Please design the lower flange of a main box beam in a 20 t floor cart. It closes the beam between two webs that stand 180 mm apart inside. Heights are measured down from the beam's top, lengths from the cart's middle.

- The beam runs from -1,430 to +1,430.
- A steered-wheel seat bears on its underside at depth 120, from -1,075 to -825. The steering gear below reaches to -731, its top at depth 146.
- A drive seat bears at depth 243, from 505 to 995.
- Between -358 and 358 a battery support on the web needs the beam at least 250 deep.

Bending moments: 20 kN m at -740, 29 kN m at 440, and 36 kN m in the middle under proof load. The cart works indoors. We need 120 a year.

The seats fix two depths and the battery support asks for a third, so the flange has to step down and up again. I make it from one S235 plate, 15 thick and 180 wide, laser-cut and bent four times. Separate strips would need a butt weld at every corner, in the tension flange.

The underside lies at depth 120 up to -740, and clears the steering gear by 26. It falls to 300 at -460, runs level to 250, and rises to 243 at 440. The 300 leaves 50 below the battery support over most of its length.

The shallow end works hardest: 20 kN m over 105 between flange centres is 190 kN, or 70 MPa on 2,700 mm², with the webs ignored. In the belly, 36 kN m over 285 gives 47 MPa. The inside bend radius is 25.

The bend at -740 can't do without a rib. The 190 kN turns there by 33° and drags the plate down with 2 × 190 × sin 16.4° = 107 kN. Held by the webs alone, the plate would bend across its 180 with 107 × 180 / 12 = 1,600 kN mm; shared by 100 of its length, this is 430 MPa, where S235 yields at 235. So I ask the designer of the beam's ribs for one more of the kind that stands over the steered-wheel seat, 180 wide, 90 high and 10 thick, with its middle at -740. It is welded to both flanges and the first web before the second web closes the box. Taken as a bar between the webs, the rib bears 107 × 180 / 8 = 2,400 kN mm on 13,000 mm³, less its 30 vent hole: 185 MPa, and the flanges help it. The bend falls away by 2 under the rib's edge toward the cart's middle, and the weld there is made that much larger. The 70 MPa holds only with this rib, so no beam may be closed without it.

CAD program (CadQuery, mm):

```python
"""Bottom flange. x runs along the beam from the cart's middle; z runs up from the floor, and the beam's top is at FRAME_Z = 678."""

import math
import cadquery as cq

LENGTH = 3000
HEIGHT = 710
END = LENGTH / 2
MAT_T = 20
DECK_T = 12
DECK_Z = HEIGHT - MAT_T
FRAME_Z = DECK_Z - DECK_T
BAND_W = 70
BEAM_W = 200
BEAM_H = 300
WEB_T = 10
FLANGE_T = 15
FLANGE_R = 25
BEAM_END = END - BAND_W
CROSS = 120
CROSS_Z, BELLY_Z, DRIVE_BEAM_Z = FRAME_Z - CROSS, FRAME_Z - BEAM_H, 435
BEAM_LINE = [(-BEAM_END, CROSS_Z), (-740, CROSS_Z), (-460, BELLY_Z), (250, BELLY_Z), (440, DRIVE_BEAM_Z), (BEAM_END, DRIVE_BEAM_Z)]
Z = cq.Vector(0, 0, 1)


def bends_of(line):
    """Each corner of a bend line, with 1 where it turns left and -1 where it turns right."""
    points = [cq.Vector(p) for p in line]
    return [(b, math.copysign(1, (b - a).cross(c - b).z)) for a, b, c in zip(points, points[1:], points[2:])]


def bent_section(line, t, r):
    """The sketch of sheet t thick that lies left of line, bent to the inside radius r."""
    points = [cq.Vector(p) for p in line]
    normals = [Z.cross(b - a).normalized() for a, b in zip(points, points[1:])]
    far = [p + (m + n) * (t / (1 + m.dot(n))) for p, m, n in zip(points, normals[:1] + normals, normals + normals[-1:])]
    corners = [(p.x, p.y) for p in points + far[::-1]]
    section = cq.Sketch().polygon(corners + corners[:1])
    for (corner, turn), opposite in zip(bends_of(line), far[1:]):
        section = section.vertices(cq.selectors.NearestToPointSelector(corner.toTuple())).fillet(r + t * (turn > 0)).reset()
        section = section.vertices(cq.selectors.NearestToPointSelector(opposite.toTuple())).fillet(r + t * (turn < 0)).reset()
    return section


result = (
    cq.Workplane("XZ")
    .placeSketch(bent_section(BEAM_LINE, FLANGE_T, FLANGE_R))
    .extrude(BEAM_W / 2 - WEB_T, both=True)
)
```
